At the end of a welding robot, one piece holds torch, camera and wire guide in fixed relation. Origin: centre of the post's flat foot, from which it hangs; z up; the arc burns towards -y; mm.

- Post: two M8 threads at (±16, 6) and two 6 mm dowels at (±16, 20), standing out 8.
- Torch: 26 in diameter, along y at x = 96, z = -40. Its collar stops on the rear face, y = 34, which sets the arc at y = -45. It must be lockable.
- Camera: two M5 screws at x = ±32, z = -10, on the front, y = -20. Its 14 mm lens lies slantwise across the piece, between x = 40 and 68 and down to z = -18, with a free view forward to the arc.
- Wire guide: two M5 screws on the front at x = -38, z = -27 and -53.
- A replaced piece must need no re-teaching. 400 a year.

Everything that sets the arc's position should be cut in one piece of metal, so I mill a solid block of 6061-T6, 170 × 54 × 60 mm. It weighs about 1.2 kg, carries heat away from the torch and needs no tooling.

The torch sits in a reamed 26 mm bore, 54 mm long, so it can't tilt. An M8 set screw from above locks it, and the rear face stops its collar. Below the bore 7 mm of metal remains, beside it 13 mm.

Two M8 screws from below hold the block to the post, with their heads sunk 9 mm so that nothing hangs down near the work. Screws alone would let it shift, so two reamed 6 mm holes fit the dowels, and a new block comes back to the same place.

The lens gets a slot across the top, from x = 39 to 78 and 26 mm deep. It is wider towards the torch, to keep the view open. Under it 34 mm of metal joins both halves.

CAD program (CadQuery, mm):

```python
"""Torch block. Here z = 0 is the face of the robot's tool flange; the post's foot, the brief's origin, lies at z = -250."""

import math
import cadquery as cq

PITCH = {5: 0.8}
CLEARANCE = {8: 9}
HEAD = {8: 13}  # ISO 4762
DRILL_POINT, JIG_POINT = 140, 118


def drill(face, spots, d, depth, pitch=0, point=DRILL_POINT):
    """The cutters of equal blind holes in a face whose normal points out of the metal."""
    core = (d - pitch) / 2
    drilled = depth + 3 * pitch
    side = [(0, 0), (d / 2, 0), (d / 2, -depth)]
    if pitch:  # of a tapped hole
        side += [(core, -depth), (core, -drilled)]
    side.append((0, -drilled - core / math.tan(math.radians(point / 2))))
    tool = cq.Workplane("XZ").polyline(side).close().revolve(360, (0, 0), (0, 1)).val()
    return face.pushPoints(spots).eachpoint(lambda place: tool.moved(place), useLocalCoordinates=True)


POST_FOOT = -250
BLOCK_FOOT = -310
ARC_X = 96
ARC_Z = -290
TORCH_BODY = 26
POST_FOOT_SPOTS = [(-16, -6), (16, -6)]
DOWEL, DOWEL_SPOTS = (6, 16), [(-16, 20), (16, 20)]  # they locate the torch block
BLOCK_X, BLOCK_Y = (-48, 122), (-20, 34)
GUIDE_SPOTS = [(-38, ARC_Z + 13), (-38, ARC_Z - 13)]
CAMERA_SPOTS = [(-32, -260), (32, -260)]
LENS_SLOT = (39, 78)
LENS_SLOT_FLOOR = -276

top = cq.Workplane("XY", origin=(0, 0, POST_FOOT))
front = cq.Workplane("XZ", origin=(0, BLOCK_Y[0], 0))
bottom = cq.Workplane(cq.Plane((0, 0, BLOCK_FOOT), (1, 0, 0), (0, 0, -1)))

lens_slot = cq.Workplane("XY", origin=(LENS_SLOT[0], BLOCK_Y[0], LENS_SLOT_FLOOR)).box(
    LENS_SLOT[1] - LENS_SLOT[0], BLOCK_Y[1] - BLOCK_Y[0], POST_FOOT - LENS_SLOT_FLOOR, centered=False
)

block = (
    cq.Workplane("XY", origin=(BLOCK_X[0], BLOCK_Y[0], BLOCK_FOOT))
    .box(BLOCK_X[1] - BLOCK_X[0], BLOCK_Y[1] - BLOCK_Y[0], POST_FOOT - BLOCK_FOOT, centered=False)
    .cut(lens_slot)
    # screws into the post's foot
    .copyWorkplane(bottom)
    .pushPoints(POST_FOOT_SPOTS)
    .cboreHole(CLEARANCE[8], HEAD[8] + 2, 9)
    # torch body
    .copyWorkplane(front)
    .pushPoints([(ARC_X, ARC_Z)])
    .hole(TORCH_BODY)
    # set screw, down into the torch's bore
    .copyWorkplane(top)
    .pushPoints([(ARC_X, 8)])
    .hole(8, POST_FOOT - ARC_Z - TORCH_BODY / 2 + 1)
    # guide and camera
    .cut(drill(front, [*GUIDE_SPOTS, *CAMERA_SPOTS], 5, 12, PITCH[5]))
    .cut(drill(top, DOWEL_SPOTS, DOWEL[0], DOWEL[1] / 2 + 1, point=JIG_POINT))
)

result = block
```
